- Front plate of a guided air cylinder: joins the piston rod and two guide rods, and carries the customer's tool.
- Datum: rear face x = 0, middle y = 0, machine's mounting face z = 0. Room: z 0 to 50, y ±50.
- Guide rods 15.92 mm, at y ±34, z 19 once held; they may reach the tool face. Their axes must lie within 0.02 mm, and the rods must come out for service.
- Piston rod at y 0, z 19: 9.2 mm nose with flats 8 apart and 2.6 long, tapped M6. It must find its own place sideways before it is tightened to 7 N m.
- Tool: four M6 on 30 x 26, centred at z 22, with 9 mm sleeves; two M6 in the top at y ±34.
- 150 N down at the tool face, 491 N of push, 3 kN end knocks.
- 1,500 a year.

Tool threads are used again and again and the clamps must spring back, so I take C45, milled from flat and zinc plated. It is 93 x 42 x 12 mm.

Each guide rod sits in a 15.94 mm bore, slit 1.5 mm wide down to the lower edge and drawn shut by an M5 screw from the end. With only 0.02 mm to close, the jaw bends little. The bores stand 34.02 from the middle, because each clamp should draw its rod about 0.02 inward. The clamp screw's hole leaves only 0.4 mm under the rod's bore, the price of a low plate.

The piston rod's flats lie in an 8.2 mm wide pocket, 2.4 deep, which keeps the rod from turning under its screw. The 6.6 mm screw hole and the pocket let it shift 0.1 mm sideways and 0.3 up or down. Between pocket and counterbore 3.1 mm of steel takes the screw's clamping.

The part in CadQuery (millimetres):

```python
"""Yoke. Its rear face is x = 0."""

import math
import cadquery as cq

AXIS_Z = 19  # piston and both guide rods
GUIDE_Y = 34
M5 = (5, 0.8, 4.2, 5.8)
M6 = (6, 1, 5.1, 7)
DRILL_POINT = 118
LEAD = 0.3  # lead-in of seats and counterbores
BODY_H = 44
SEAT_D, SEAT_L = 9, 2.1  # H7, for 9 mm centring sleeves
YOKE_T = 12
YOKE_W = 93
YOKE_H = 42
YOKE_CHAMFER = 0.8
YOKE_TOP = (BODY_H + YOKE_H) / 2
YOKE_THREAD_L, YOKE_DRILL_L = 10, 12.5
CLAMP_Z = 8
CLAMP_SINK_D = 10
CLAMP_SINK_L = 6.2
CLAMP_HOLE_D, CLAMP_THREAD_L, CLAMP_DRILL_L, SLIT_W = 5.3, 23.5, 25.5, 1.5
KEY_W, KEY_H, KEY_R, KEY_L = 8.2, 13, 2.6, 2.4  # holds the piston rod by its flats
YOKE_HOLE_D = 6.6
YOKE_SINK_D = 11
YOKE_SINK_L = 6.5
TOOL_PITCH_Y, TOOL_PITCH_Z = 30, 26
TOOL_HOLES = [(a * TOOL_PITCH_Y / 2, (BODY_H + b * TOOL_PITCH_Z) / 2) for a in (-1, 1) for b in (-1, 1)]
GUIDE_D = 16
GUIDE_PLAY = 0.08
CLAMP_PLAY, CLAMP_DRAW = 0.02, 0.02  # each clamp draws its rod this far toward the middle as it shuts
CLAMP_BORE_D = GUIDE_D - GUIDE_PLAY + CLAMP_PLAY  # H7; close, so that the yoke's jaw bends little
CLAMP_Y = GUIDE_Y + CLAMP_DRAW  # so that the clamped rods stand at the bushes' pitch


def point_length(d):
    return d / 2 / math.tan(math.radians(DRILL_POINT / 2))


def on(origin, outward):
    """A place on a face, for a hole or a round part."""
    return cq.Plane(origin=origin, normal=outward)


def round_cutter(*corners):
    """A round shape about Z, from its (diameter, z) corners."""
    section = cq.Workplane("XZ").polyline([(d / 2, z) for d, z in corners]).close()
    return section.revolve(360, (0, 0), (0, 1)).val()


def seat(d, depth, lead=LEAD):
    """A flat-bottomed bore with a lead-in."""
    return round_cutter((0, 0), (d + 2 * lead, 0), (d, -lead), (d, -depth), (0, -depth))


def tapped(thread, length, depth):
    d, _, core, mouth = thread
    return round_cutter((0, 0), (mouth, 0), (d, (d - mouth) / 2), (d, -length), (core, -length), (core, -depth), (0, -depth - point_length(core)))


yoke = (
    cq.Workplane("YZ", origin=(0, 0, BODY_H / 2))
    .rect(YOKE_W, YOKE_H)
    .extrude(YOKE_T)
    .edges("|X")
    .chamfer(YOKE_CHAMFER)
    .faces("<X or >X")
    .edges()
    .chamfer(YOKE_CHAMFER)
)

# A slit clamp for each guide rod, drawn shut from the yoke's end
for side in (-1, 1):
    bore_place = on((0, side * CLAMP_Y, AXIS_Z), (-1, 0, 0))
    screw_place = on((YOKE_T / 2, side * YOKE_W / 2, CLAMP_Z), (0, side, 0))
    slit = (
        cq.Workplane("XY")
        .box(YOKE_T, SLIT_W, AXIS_Z, centered=(True, True, False))
        .translate((YOKE_T / 2, side * GUIDE_Y, 0))
    )
    yoke = (
        yoke.cut(seat(CLAMP_BORE_D, YOKE_T).moved(bore_place.location))
        .cut(tapped(M5, CLAMP_THREAD_L, CLAMP_DRILL_L).moved(screw_place.location))
        .copyWorkplane(cq.Workplane(screw_place))
        .pushPoints([(0, 0)])
        .cboreHole(CLAMP_HOLE_D, CLAMP_SINK_D, CLAMP_SINK_L, YOKE_W / 2 - GUIDE_Y)
        .cut(slit)
        .cut(tapped(M6, YOKE_THREAD_L, YOKE_DRILL_L).moved(cq.Location((YOKE_T / 2, side * GUIDE_Y, YOKE_TOP))))
    )

# The piston rod's seat and screw
key = (
    cq.Workplane("YZ", origin=(0, 0, AXIS_Z))
    .rect(KEY_W, KEY_H)
    .extrude(KEY_L)
    .edges("|X")
    .fillet(KEY_R)
)
key_mouth = cq.selectors.BoxSelector(
    (-0.1, -KEY_W / 2 - 1, AXIS_Z - KEY_H / 2 - 1),
    (0.1, KEY_W / 2 + 1, AXIS_Z + KEY_H / 2 + 1),
    boundingbox=True,
)
yoke = (
    yoke.cut(key)
    .edges(key_mouth)
    .chamfer(LEAD)
    .copyWorkplane(cq.Workplane("YZ", origin=(YOKE_T, 0, 0)))
    .pushPoints([(0, AXIS_Z)])
    .cboreHole(YOKE_HOLE_D, YOKE_SINK_D, YOKE_SINK_L)
)

# The tool's pattern: M6 with seats for 9 mm centring sleeves
yoke = (
    yoke.copyWorkplane(cq.Workplane("YZ", origin=(YOKE_T, 0, 0)))
    .pushPoints(TOOL_HOLES)
    .hole(M6[0])
)
for y, z in TOOL_HOLES:
    yoke = yoke.cut(seat(SEAT_D, SEAT_L).moved(on((YOKE_T, y, z), (1, 0, 0)).location))

result = yoke
```
